In a robot joint, this part joins the gear's turning ring to the next link. Datum: the coupling face, z into the joint.

- Link: an equal toothed rim of 142 mm, bored to 122 mm, with eight face teeth 1 mm above and below the face. A clamp ring grips both rims on 10° slopes; it needs a 3.5 mm edge and a neck of 133 mm.
- Gear ring: face at z = 16, bore 102.6 mm, twenty M6 threads on a 114 mm circle.
- Rotor bearing: 52 mm outside, 7 mm wide, from z = 12 to 19. It floats against a spring washer 1.6 mm high.
- Cable tube: 26.04 mm, pressed in through the centre; its collar stops at z = −4.
- Load: 738 N·m torque and about as much tilting moment.
- The joint is taken apart for service.
- 600 a year.

Torque enters through the gear screws and leaves through the teeth. Each tooth takes 738 / 0.0673 / 8 = 1,370 N on 7.5 × 2 mm, or 91 MPa. The teeth and slopes are also clamped again at every service, so I use 42CrMo4.

The part is turned in two chuckings; teeth, recess and holes are milled. The M6 heads sit in 11 mm counterbores with 8 mm of steel under them. Twenty screws share the torque, 650 N each at the 57 mm radius. A recess inside the rim keeps the screw face 1.5 mm back from the coupling face.

A spigot 3 mm long enters the gear ring with 0.01 mm of play, and the bearing seat is 52.01 mm. Together they keep the rotor central. The bearing seat runs on to z = 10.4 for the washer.

A boss reaches forward to z = −4 and gives the cable tube about 14 mm of seat.

CAD program (FreeCAD, mm):

```python
"""Large output flange."""

import FreeCAD as App
import Part
from FreeCAD import Vector
from math import cos, radians, sin, tan

TEETH, TOOTH_HALF, TOOTH_PLAY, FLANK = 8, 1, 0.02, 10  # face teeth and sloping backs of the coupling flanges
BEARING_WIDTH = 7
SPIGOT = 3
WAVE_HEIGHT = 1.6
CENTRING = 0.005  # radial play of the pilots and bearing seats that centre the wave generator
TUBE_BOSS = 4  # the cable tube's seat in the flange
CLEAR = {3: 3.4, 4: 4.5, 5: 5.5, 6: 6.6, 8: 9, 10: 11}
COUNTERBORE = {3: 6, 4: 8, 5: 10, 6: 11, 8: 15, 10: 22}


def polar(radius, angles):
    return [(radius * cos(radians(a)), radius * sin(radians(a))) for a in angles]


def circle_of(radius, count, start=0):
    return polar(radius, [start + 360 * k / count for k in range(count)])


class Size:
    """One size of joint. z runs from the coupling's face into the housing, x along the side branch."""

    def __init__(s, gap, rim_r, neck_r, bore_r, rim, flange, flange_m, flange_circle, flange_seat, screws, pitch_r, journal, tube):
        s.gap, s.rim_r, s.neck_r, s.bore_r, s.rim = gap, rim_r, neck_r, bore_r, rim
        s.flange, s.flange_m, s.flange_circle, s.flange_seat, s.screws = flange, flange_m, flange_circle, flange_seat, screws
        s.pitch_r, s.journal, s.tube = pitch_r, journal, tube
        s.rim_root = s.rim + (s.rim_r - s.neck_r) * tan(radians(FLANK))
        s.bearing_z = s.flange + SPIGOT - BEARING_WIDTH
        s.washer_z = s.bearing_z - WAVE_HEIGHT
        s.flange_holes = circle_of(s.flange_circle, s.screws, 180 / s.screws)


LARGE = Size(gap=7.5, rim_r=71, neck_r=66.5, bore_r=61, rim=3.5,
             flange=16, flange_m=6, flange_circle=57, flange_seat=8, screws=20,
             pitch_r=50.8, journal=40, tube=25)


def outline(points):
    """A closed outline."""
    return Part.Face(Part.makePolygon([*points, points[0]]))


def turn(profile):
    """Revolves a half section (radius, height) about the z axis."""
    section = outline([Vector(r, 0, z) for r, z in profile])
    return section.revolve(Vector(0, 0, 0), Vector(0, 0, 1), 360)


def holes(d, z0, z1, points):
    return [Part.makeCylinder(d / 2, z1 - z0, Vector(x, y, z0)) for x, y in points]


def coupling_rim(s):
    """The outside of a coupling flange, from the tips of its teeth to the end of its neck."""
    return [(s.rim_r - 0.3, -TOOTH_HALF), (s.rim_r, 0.3 - TOOTH_HALF), (s.rim_r, s.rim), (s.neck_r, s.rim_root), (s.neck_r, s.gap)]


def tooth_gap(s):
    """One gap between the face teeth, with its play, as seen on the face."""
    half = radians(90 / TEETH)
    points = [(r, side * (r * tan(half) + TOOTH_PLAY)) for r, side in ((s.bore_r - 2, -1), (s.rim_r + 1, -1), (s.rim_r + 1, 1), (s.bore_r - 2, 1))]
    return [(x * cos(half) - y * sin(half), x * sin(half) + y * cos(half)) for x, y in points]


def cut_teeth(s, body, face):
    gap = outline([Vector(x, y, -TOOTH_HALF) for x, y in tooth_gap(s)]).extrude(Vector(0, 0, 3))
    gap = gap.transformed(face.toMatrix())
    gaps = [gap.rotated(Vector(0, 0, 0), Vector(0, 0, 1), 360 * k / TEETH) for k in range(TEETH)]
    return body.cut(gaps)


MOUTH = App.Placement(Vector(0, 0, 0), App.Rotation(Vector(1, 0, 0), 180))


def bearing_r(s):
    """The seats that the outer rings of the rotor's bearings slide into."""
    return s.journal / 2 + 6 + CENTRING


def output_flange_profile(s):
    """The front bearing floats in its seat, against a wave washer."""
    back, tube, recess, spigot = s.flange + SPIGOT, s.tube / 2 + 0.5, s.flange_circle + COUNTERBORE[s.flange_m] / 2 + 1, s.pitch_r + 0.5 - CENTRING
    return [(tube, -TUBE_BOSS), (tube + 3, -TUBE_BOSS), (tube + 3, 1.5), (recess, 1.5), (recess, -TOOTH_HALF), *coupling_rim(s)[:-1], (s.neck_r, s.flange), (spigot, s.flange),
            (spigot, back - 0.5), (s.pitch_r, back), (bearing_r(s) + 0.5, back), (bearing_r(s), back - 0.5), (bearing_r(s), s.washer_z),
            (tube + 0.5, s.washer_z), (tube, s.washer_z - 0.5)]


s = LARGE

flange = turn(output_flange_profile(s))
flange = cut_teeth(s, flange, MOUTH)
flange = flange.cut(holes(CLEAR[s.flange_m], 0, s.flange, s.flange_holes))
flange = flange.cut(holes(COUNTERBORE[s.flange_m], 0, s.flange_seat, s.flange_holes))

result = flange.removeSplitter()
Part.show(result)
```
